Design the tilting housing of a robot's nose camera. It hangs between two brackets and swings ±60°. Datum: the tilt axis is x, the line of sight is z, and the origin lies midway between the brackets.

- The brackets' inner faces are at x = ±56.
- A servo, 35 mm across and 38 long, sits inside at the +x end. Its horn, 20 mm across and 6 mm high, bolts to the bracket. Its front has three M2.5 threads on a 29 mm circle.
- At the −x end a journal piece is bonded in: spigot 35.7 × 8, flange from x = −55 to −52.5.
- In front: a camera 20 × 20 mm, a window 24 × 2, lamps 18 × 4 at x = ±27, and a bezel 84 × 36 with 2.9 mm tapping screws at (±15, ±13).
- The hull wall is 25.6 mm behind the axis.
- Outdoors; 40 a year.

A barrel crossed by a snout, with pockets from two directions, would need a mould with slides. At 40 a year I print it in PA12 powder as one piece.

The barrel is 43 mm across, which clears the hull wall by 4.1 mm, and has a 36 mm bore for servo and journal. Its end wall runs from x = 50 to 52.5, so the servo's horn just reaches the bracket at 56. The wall has a 21 mm hole for the horn and three screw holes.

The snout's face is at z = 24. The camera pocket, 20.3 mm, opens into the barrel. The servo ends at x = 12 and the camera's edge is at 10, so 2 mm remain between them. Window and lamp pockets are 0.6 mm over size, as printed holes vary. A groove 2.4 mm wide takes the lamps' leads to the camera pocket. The screws get 2.3 mm pilot holes, 8 mm deep.

The model, in CadQuery:

```python
"""Nose camera housing."""

import cadquery as cq

SERVO_PCD = 29
HORN_H = 6
BRACKET_Y = 56
LAMP_X = 27
BEZEL_SCREWS = (15, 13)
SNOUT_Z = 24
SNOUT_PLAY = 0.3
CLEAR = {2: 2.4, 2.5: 2.9, 3: 3.4, 4: 4.5, 5: 5.5, 6: 6.6}
PILOT = {2.9: 2.3, 4.2: 3.4}


def servo_wall(x, thick):
    """The holes for a servo that lies behind a wall, whose inner face is at x."""
    wall = cq.Workplane("YZ", origin=(x + thick, 0, 0))
    horn = wall.circle(21 / 2).extrude(-(thick + 0.01))
    screws = (
        wall.polarArray(SERVO_PCD / 2, 0, 360, 3)
        .circle(CLEAR[2.5] / 2)
        .extrude(-(thick + 0.01))
    )
    return horn.union(screws)


def snout_pockets():
    top = cq.Workplane("XY", origin=(0, 0, SNOUT_Z))
    window = top.circle(12 + SNOUT_PLAY).extrude(-(2 + SNOUT_PLAY))
    camera = top.circle((20 + SNOUT_PLAY) / 2).extrude(-(22 + SNOUT_PLAY))
    lamps = (
        top.pushPoints([(-LAMP_X, 0), (LAMP_X, 0)])
        .circle(9 + SNOUT_PLAY)
        .extrude(-(4 + SNOUT_PLAY))
    )
    leads = top.rect(2 * LAMP_X, 2.4).extrude(-4)  # the lamps' leads
    screws = (
        top.rarray(2 * BEZEL_SCREWS[0], 2 * BEZEL_SCREWS[1], 2, 2)
        .circle(PILOT[2.9] / 2)
        .extrude(-8)
    )
    return window.union(camera).union(lamps).union(leads).union(screws)


face = BRACKET_Y - HORN_H
end = face + 2.5

bore = (
    cq.Workplane("XY")
    .polyline([(-end, 0), (-end, 18.5), (-end + 0.5, 18), (face, 18), (face, 0)])
    .close()
    .revolve(360, (0, 0, 0), (1, 0, 0))
)

housing = (
    cq.Workplane("YZ", origin=(-end, 0, 0))
    .circle(43 / 2)
    .extrude(2 * end)
    .union(cq.Workplane("XY").slot2D(84, 36).extrude(SNOUT_Z))
    .cut(bore)
    .cut(servo_wall(face, 2.5))
    .cut(snout_pockets())
)

result = housing
```
